A drone's landing gear is built from 8 mm round bar and tube. At each rear leg two members meet at 98.6°, at two places: the leg ends on the skid, and higher up a rail ends on the leg. One fitting should serve both.

Take the crossing of the two axes as datum. One member runs straight through. The other ends 5.5 mm from the crossing. Neither may be drilled, and only fittings like this keep the skid on, so the fitting must hold both by itself and come undone with hand tools for repairs.

In a hard landing the leg's end presses in with about 280 N. The skid's foam sleeve starts 8 mm from the crossing, on the side away from the other leg; the 98.6° lies on the side toward that leg. Expect wet grass, mud and 0 to 35 °C. 480 a year.

Undrilled tubes leave friction as the only hold, so the fitting is a clamp. I print it in PA12 powder: the odd angle costs nothing there, while metal would need angled set-ups for 480 pieces.

Two barrels, 13 and 12.6 mm across, meet at 98.6°, with an 8 mm web in the angle between them. A 3 mm slit splits the web and opens both bores, so one M3 screw and nut pinch both members. Closing an 8.1 mm bore onto 8 mm takes only 0.3 mm of its circumference, so the slit's lips stay apart and the screw's force goes into grip.

Printed holes vary too much for that, by about 0.3 mm either way, so both bores are reamed. The program draws them finished, at 8.1 mm; for printing they must be reduced to 7.7 mm, or the reamer may find nothing to cut. The blind one has a wider run-out, 8.4 mm across and 2.5 mm long, above its floor. Chamfered mouths guide the tubes in.

The through barrel ends 8 mm out on the sleeve's side and 17 mm on the other. Nylon creeps, so the grip will fall with time and needs a test.

CAD program (CadQuery, mm):

```python
"""Rear tee."""

import math
import cadquery as cq

M3_CLEAR = 3.4
TEE_BORE = 8.1
LEG_LEAN, LEG_TURN = 29, 18
STRUT_LEAD_IN = 0.8
TEE_D, TEE_BACK, TEE_REACH, TEE_SEAT, TEE_WEB, TEE_SCREW_AT, TEE_EAR, TEE_SLIT = 13, 8, 17, 5.5, 8, 9.5, 4.2, 3  # the slit stays open under its screw
TEE_RELIEF_D, TEE_RELIEF_L = 8.4, 2.5  # the reamer's run-out over the branch's floor
LEAN, TURN = math.radians(LEG_LEAN), math.radians(LEG_TURN)
TEE_ANGLE = math.degrees(math.acos(math.sin(LEAN) * math.sin(TURN)))


def polar(radius, angle):
    return radius * math.cos(math.radians(angle)), radius * math.sin(math.radians(angle))


def tee_screw(angle):
    return TEE_SCREW_AT / math.tan(math.radians(angle / 2)), TEE_SCREW_AT


angle = 180 - TEE_ANGLE

way = polar(1, angle)
branch = cq.Workplane(cq.Plane(origin=(0, 0, 0), xDir=(0, 1, 0), normal=(way[0], 0, way[1])))
ear = tee_screw(angle)

reach = ear[0] + TEE_EAR
corner = (reach, reach * math.tan(math.radians(angle / 2)))
web = (
    cq.Workplane("XZ")
    .polyline([(0, 0), (reach, 0), corner, polar(reach, angle)])
    .close()
    .extrude(TEE_WEB / 2, both=True)
    .edges(cq.selectors.NearestToPointSelector((corner[0], 0, corner[1])))
    .fillet(TEE_EAR)
)

slit = (
    cq.Workplane("XZ")
    .polyline([(0, 0), (2 * TEE_REACH, 0), (2 * TEE_REACH, 2 * TEE_REACH), polar(2 * TEE_REACH, angle)])
    .close()
    .extrude(TEE_SLIT / 2, both=True)
)

fitting = (
    cq.Workplane("YZ", origin=(-TEE_BACK, 0, 0))
    .circle(TEE_D / 2)
    .extrude(TEE_BACK + TEE_REACH)
    .union(branch.circle(TEE_D / 2 - 0.2).extrude(TEE_REACH))
    .union(web)
    .copyWorkplane(cq.Workplane("YZ", origin=(TEE_REACH, 0, 0)))
    .cskHole(TEE_BORE, TEE_BORE + 2 * STRUT_LEAD_IN, 90, depth=TEE_REACH)
    .copyWorkplane(cq.Workplane("ZY", origin=(-TEE_BACK, 0, 0)))
    .cskHole(TEE_BORE, TEE_BORE + 2 * STRUT_LEAD_IN, 90, depth=TEE_REACH)
    .copyWorkplane(branch.workplane(offset=TEE_REACH))
    .cskHole(TEE_BORE, TEE_BORE + 2 * STRUT_LEAD_IN, 90, depth=TEE_REACH - TEE_SEAT)
    .cut(branch.workplane(offset=TEE_SEAT).circle(TEE_RELIEF_D / 2).extrude(TEE_RELIEF_L))
    .cut(slit)
    .cut(cq.Workplane("XZ").center(*ear).circle(M3_CLEAR / 2).extrude(TEE_D / 2, both=True))
)

result = fitting
```
